Lower half of an optical plug's shielding shell. Datum: x from the plug's tip, y from its middle, z from its underside, in mm.

- Shell 18.35 wide, ending at x 64.5; joint at z 6.2.
- Cage flaps catch shoulders at x 33.8.
- Board 14.6 wide, 1.0 ± 0.1 thick, top at z 3.25; 2.0 notches at x 21, y ±7.3.
- A 7 x 8.6 x 1.0 soft pad at x 25.8 takes up to 2.5 W from the board.
- Cable anchor on z 4.25: 3.7 shank; flange 5.6 wide, x 54.5 to 55.7, pulled back with 90 N.
- Release arms: 0.4 thick, 3.7 high about z 4.25, outer face y ±9.15, lugs x 39.5 to 41.1 and down to z 1.25, travel 2.4. From x 35.2 forward to 30.5 they are only 1.5 high, to lift the cage flaps. They step in to y ±8.05 at x 34.9 to 36.6, with a keel down to z 1.6 at x 35.2 to 36.2, and to y ±8.3 behind x 54.4. A finger 1.2 wide reaches down to z 3.1 at the front of each spring.
- Springs 2.0 across, y ±6.4, z 5.2, x 56.6 to 63.6.
- Cable boot: neck 6.8 x 5.7 on z 4.25, x 63.6 to 64.5; collar 8.8 x 6.7, x 62.1 to 63.6.
- Fibre ferrule: collar 7.0 wide, x 36 to 38, underside z 3.55.
- Upper half: toes at x 8.8 to 9.7, top z 4.33; posts that stop the board's top at z 3.25; M1.6 screws at x 52.8, y ±6.3.
- 200,000 a year.

This part holds everything else in place, so it needs many pockets, thin walls and good heat conduction. A hot-chamber zinc casting gives all three, with nickel plating for contact and wear. Nearly every pocket opens upwards along the pull. Only the hooks for the upper half's toes need side slides. The lug pockets' inner walls stand at y ±8.70, in line with the foot of the drafted groove walls above them. At y ±8.65, where the groove walls start at the joint, they would leave a 0.05 mm overhang that catches in the die. The lugs' inner faces, at y ±8.75, still clear them. The two screw holes are tapped afterwards.

A pedestal rises to z 1.5, which leaves 0.75 mm under the board and squeezes the pad by 25%. The ledges stop 0.1 mm short of the board so that a 1.1 mm card still fits.

Lug pockets 4.0 mm long set the 2.4 mm travel. The front ends of the arm grooves form the latch shoulders, with a bevel 0.3 mm deep at the outer edge to let a lifted flap ride out.

The anchor's flange drops into a slot with 1.1 mm of wall behind it. It bears on about 13 mm², so 90 N gives 7 MPa.

CAD program (CadQuery, mm):

```python
"""Base."""

import math
import cadquery as cq

WIDTH, HEIGHT = 18.35, 8.5
STOP_X = 4.2
SHOULDER_X = STOP_X + 29.6  # the cage's flaps drop in behind the shoulders
LEAD_OUT, LEAD_ANGLE = 0.3, 30  # a flap that the cam has lifted rides out over the shoulder's bevel
LEAD_IN = 0.4  # chamfers that find the cage's mouth and spread its flaps
CARD_Z = 2.25
CARD_T = 1.0
HALF, AXIS, BOARD_TOP = WIDTH / 2, HEIGHT / 2, CARD_Z + CARD_T
OUT = HALF + 1
LENGTH = 64.5
SEAM_Z, SKIRT_Z, SKIRT_Y = 6.2, 5.35, 8.45
EDGE_R, DRAFT = 0.3, 0.5
MOUTH_X, LIP_X, LIP_Y, LIP_T = 7.6, 1.5, 7.2, 0.65
SCREW_X = 52.8
SCREW_Y = 6.3
SCREW_D = 1.6
RIB_X, RIB_PITCH, RIB_W, RIB_H, RIB_LENGTHS = 58.0, 1.2, 0.7, 0.25, (3.0, 4.4, 5.8, 7.2, 8.6)
LABEL_X = 26.4
LABEL_L = 28.0
LABEL_W = 13.8
LABEL_R = 1.0
LABEL_SINK = 0.15
FLOOR_Z = 0.8
ROOT_R = 0.4
CORE_DRAFT = 2.0
PLAY = 0.1
ROOM_X = 8.8
ROOM_Y = 7.6
WAIST_X, WAIST_Y = 27.8, 6.7
BOSS_X, BOSS_Y, REAR_X = 50.8, 4.8, 63.6
TOE_X = 9.7
HOOK_Z = 4.3
RELIEF_X = 23.0
RELIEF = 0.15
SWING_SLIDE = 1.2
KEY_X = 21.0
KEY_D = 2.0
LEDGES = ((8.0, 11.7, 6.6), (19.0, 27.2, 6.1))
LEDGE_Z = CARD_Z - PLAY  # room for the thickest card; the thermal pad holds it up against the posts
STROKE = 2.4
SHEET = 0.4
ARM_X, ARM_H, CAM_H = 35.2, 3.7, 1.5
LUG_X, LUG_L, LUG_H = 39.5, 1.6, 6.0
KEEL_L, KEEL_H = 1.0, 0.8  # runs behind a lip of the base, so that the arm cannot splay
CAM_X = 30.5
ARM_Y, DEEP_Y, EAR_Y = 8.95, 7.85, 8.1
HOLLOW = (34.9, 36.6)
FLANK = (39.0, 53.2)
EAR = (54.4, 69.2)
GROOVE_Y, GROOVE_Z = ARM_Y - SHEET / 2 - PLAY, AXIS - ARM_H / 2 - PLAY
FINGER_X = 56.6
FINGER_W = 1.2
FINGER_Z = 3.2
FINGER_LEAD = 0.4
SPRING_D = 2.0
SPRING_Y = 6.4
SPRING_Z = 5.2
NECK_W = 6.8
NECK_H = 5.7
COLLAR_W = 8.8
ANCHOR_X = 53.5
SHANK_D = 3.7
FLANGE_X = 1.0
FLANGE_L = 1.2
FLANGE_SIDE = 5.6
CRADLE_X = ANCHOR_X + 3.4
BOARD_Y, BOARD_END = 7.3, 30.0
PAD_X = 25.8
PAD_L = 7.0
PAD_W = 8.6
PAD_T = 1.0
PAD_SQUEEZE = 0.25
BEAM_H = 1.8
BEAM_Z = BOARD_TOP + BEAM_H
MT_L = 8.0
MT_COLLAR_W = 7.0
MT_COLLAR_H = 3.0


def both_sides(half):
    """A closed outline from its half on +y."""
    return [*((x, -y) for x, y in half), *reversed(half)]


def oblong(x0, x1, y0, y1):
    return [(x0, y0), (x1, y0), (x1, y1), (x0, y1)]


def prism(outline, z0, z1, taper=0, pair=False):
    """Extrudes a plan outline from z0 to z1, narrowing by taper; pair repeats it on -y."""
    if taper and z1 < z0:
        # a loft keeps the inner corners of a drafted pocket sharp
        top = cq.Wire.makePolygon([cq.Vector(x, y, z0) for x, y in outline], close=True)
        inset = (z0 - z1) * math.tan(math.radians(taper))
        bottom = top.offset2D(-inset, "intersection")[0].translate(cq.Vector(0, 0, z1 - z0))
        solid = cq.Workplane(obj=cq.Solid.makeLoft([top, bottom]))
    else:
        solid = cq.Workplane("XY", origin=(0, 0, z0)).polyline(outline).close().extrude(z1 - z0, taper=taper)
    return solid.mirror("XZ", union=True) if pair else solid


def profile(outline, y0, y1):
    """Extrudes an outline in x and z from y0 to y1, on both sides of the plug."""
    side = cq.Workplane("XZ", origin=(0, y0, 0)).polyline(outline).close().extrude(y0 - y1)
    return side.mirror("XZ", union=True)


def grip_ribs(body, z, way):
    """An arrowhead of ribs for the thumb that pushes the plug home."""
    for k, length in enumerate(RIB_LENGTHS):
        x = RIB_X + k * RIB_PITCH
        body = body.union(
            prism(oblong(x - RIB_W / 2, x + RIB_W / 2, -length / 2, length / 2), z, z + way * RIB_H, 10)
        )
    return body


def neck_opening():
    return cq.Workplane("XY", origin=(LENGTH, 0, AXIS)).box(3, NECK_W, NECK_H)


def lead_in(x, edge, way=1, size=LEAD_IN):
    """The corner that a chamfer takes off a front edge; way points out of the metal."""
    return [(x - 1, edge - way * (size + 1)), (x + size + 1, edge + way), (x - 1, edge + way)]


# its ends stop the slider; its inner wall lines up with the foot of the drafted groove wall, to leave no undercut
LUG_POCKET = oblong(LUG_X, LUG_X + LUG_L + STROKE, GROOVE_Y + PLAY / 2, OUT)
HOLLOW_Y = GROOVE_Y - ARM_Y + DEEP_Y


def bevel(y):
    """The shoulder's bevel, from y in to its square face."""
    return [(SHOULDER_X - (y - HALF + LEAD_OUT) / math.tan(math.radians(LEAD_ANGLE)), y), (SHOULDER_X, HALF - LEAD_OUT)]


ear_y, flange_x, slit = GROOVE_Y - ARM_Y + EAR_Y, ANCHOR_X + FLANGE_X, FINGER_W / 2 + PLAY
base = (
    prism(oblong(MOUTH_X, LENGTH, -HALF, HALF), 0, SEAM_Z, DRAFT)
    .faces("<Z").edges("|X").fillet(EDGE_R)
    .cut(prism(lead_in(MOUTH_X, HALF), 0, SEAM_Z, pair=True))
    .cut(profile(lead_in(MOUTH_X, 0, -1, EDGE_R), LIP_Y, OUT))
    .union(prism(oblong(LIP_X, MOUTH_X + 1, -LIP_Y, LIP_Y), 0, LIP_T))
    .edges("|Z").edges("<X").fillet(EDGE_R)
    .cut(profile(lead_in(LIP_X, 0, -1, EDGE_R), 0, OUT))
)

# rooms for the board and for the boot's collar
room = both_sides([(ROOM_X, ROOM_Y), (WAIST_X, ROOM_Y), (WAIST_X + 0.9, WAIST_Y), (BOSS_X, WAIST_Y),
                   (BOSS_X, BOSS_Y), (ANCHOR_X, BOSS_Y)])
base = (
    base
    .cut(prism(room, SEAM_Z, FLOOR_Z, CORE_DRAFT))
    .cut(prism(oblong(CRADLE_X, REAR_X, -COLLAR_W / 2 - 0.2, COLLAR_W / 2 + 0.2), SEAM_Z, FLOOR_Z, 1))
    .edges(cq.selectors.BoxSelector((0, -OUT, FLOOR_Z - 0.01), (LENGTH + 1, OUT, FLOOR_Z + 0.01)))
    .fillet(ROOT_R)
    .cut(neck_opening())
)

# the wall between them cradles the anchor, and a slot keeps its flange from pulling out or turning
cradle = (
    cq.Workplane("YZ", origin=(ANCHOR_X - 1, 0, SEAM_Z))
    .slot2D(2 * (SEAM_Z - AXIS) + SHANK_D + PLAY, SHANK_D + PLAY, 90)
    .extrude(CRADLE_X - ANCHOR_X + 2)
)
base = base.cut(cradle).cut(
    prism(oblong(flange_x - PLAY, flange_x + FLANGE_L + PLAY, -FLANGE_SIDE / 2 - PLAY, FLANGE_SIDE / 2 + PLAY),
          SEAM_Z, AXIS - FLANGE_SIDE / 2, DRAFT + 0.3)
)

# the card passes over the front wall; ledges and keys locate the board
base = base.cut(prism(oblong(MOUTH_X - 1, ROOM_X + 1, -ROOM_Y, ROOM_Y), SEAM_Z, LEDGE_Z - PLAY, 1))
for x0, x1, y in LEDGES:
    base = base.union(prism(oblong(x0, x1, y, ROOM_Y + 0.5), FLOOR_Z, LEDGE_Z, CORE_DRAFT, True))
keys = (
    cq.Workplane("XY", origin=(0, 0, LEDGE_Z))
    .pushPoints([(KEY_X, BOARD_Y), (KEY_X, -BOARD_Y)])
    .circle((KEY_D - PLAY) / 2)
    .extrude(CARD_T + 0.5, taper=1)
)
base = base.union(keys)

# a pedestal takes the dies' heat from the pad, and a rib backs the ferrule against knocks
base = base.union(
    prism(oblong(PAD_X - PAD_L / 2 - 0.2, PAD_X + PAD_L / 2 + 0.2, -PAD_W / 2 - 0.2, PAD_W / 2 + 0.2),
          FLOOR_Z, CARD_Z - PAD_T + PAD_SQUEEZE, CORE_DRAFT)
).union(
    prism(oblong(BOARD_END + MT_L - 1.5, BOARD_END + MT_L - 0.5, -MT_COLLAR_W / 2, MT_COLLAR_W / 2),
          FLOOR_Z, BEAM_Z - MT_COLLAR_H / 2 - 1.5 * PLAY, CORE_DRAFT)
)

# hooks for the cover's toes, the relief behind them, and the lap for its skirt
base = (
    base
    .cut(prism(oblong(MOUTH_X - 1, ROOM_X + PLAY, -OUT, OUT), SEAM_Z, BOARD_TOP))
    .cut(profile(oblong(ROOM_X, TOE_X + 2 * PLAY, BOARD_TOP, HOOK_Z), ROOM_Y - 0.5, OUT))
    .cut(prism(oblong(ROOM_X, TOE_X + SWING_SLIDE + 0.5, -OUT, OUT), SEAM_Z, SKIRT_Z - PLAY))
    .cut(prism(oblong(ROOM_X, RELIEF_X, -OUT, OUT), SEAM_Z, SEAM_Z - RELIEF))
    .cut(prism(oblong(ROOM_X, SHOULDER_X, SKIRT_Y - PLAY / 2, OUT), SEAM_Z, SKIRT_Z - PLAY, pair=True))
)

# grooves for the slider's arms: their front ends are the latch shoulders
groove = [*bevel(OUT), (SHOULDER_X, HOLLOW_Y), (HOLLOW[1] + STROKE, HOLLOW_Y), (FLANK[0] + STROKE, GROOVE_Y),
          (FLANK[1] - PLAY, GROOVE_Y), (EAR[0] - PLAY, ear_y), (LENGTH + 1, ear_y), (LENGTH + 1, OUT)]
base = (
    base
    .cut(prism(groove, SEAM_Z, GROOVE_Z, DRAFT + 0.2, True))
    .cut(prism(oblong(CAM_X - 3 * PLAY, SHOULDER_X + 1, HOLLOW_Y, OUT),
               SEAM_Z, AXIS - CAM_H / 2 - PLAY, DRAFT + 0.2, True))
    .cut(prism(oblong(ARM_X - 2 * PLAY, ARM_X + KEEL_L + STROKE + 2 * PLAY, HOLLOW_Y, DEEP_Y + SHEET / 2 + 1.5 * PLAY),
               SEAM_Z, GROOVE_Z - KEEL_H, DRAFT + 0.2, True))
    .cut(prism(LUG_POCKET, GROOVE_Z, AXIS - LUG_H / 2 - PLAY, pair=True))
)

# each trough holds its spring squeezed; the finger comes down a slit ahead of it, and its bent tip takes the spring over
base = base.cut(
    prism(oblong(FINGER_X - FINGER_LEAD / 2, REAR_X, SPRING_Y - SPRING_D / 2 - PLAY, OUT),
          SEAM_Z, SPRING_Z - math.sqrt((SPRING_D + PLAY) ** 2 / 4 - slit ** 2), DRAFT, True)
).cut(
    prism(oblong(FINGER_X - SHEET - FINGER_LEAD - PLAY, REAR_X, SPRING_Y - slit, SPRING_Y + slit),
          SEAM_Z, FINGER_Z - 2 * PLAY, DRAFT, True)
)

label = (
    cq.Workplane("XY", origin=(LABEL_X, 0, 0))
    .rect(LABEL_L + 0.4, LABEL_W + 0.4)
    .extrude(LABEL_SINK)
    .edges("|Z").fillet(LABEL_R + 0.2)
)
base = grip_ribs(base.cut(label), 0, -1)
base = (
    base
    .copyWorkplane(cq.Workplane("XY", origin=(0, 0, SEAM_Z)))
    .pushPoints([(SCREW_X, SCREW_Y), (SCREW_X, -SCREW_Y)])
    .hole(SCREW_D)
)

result = base
```
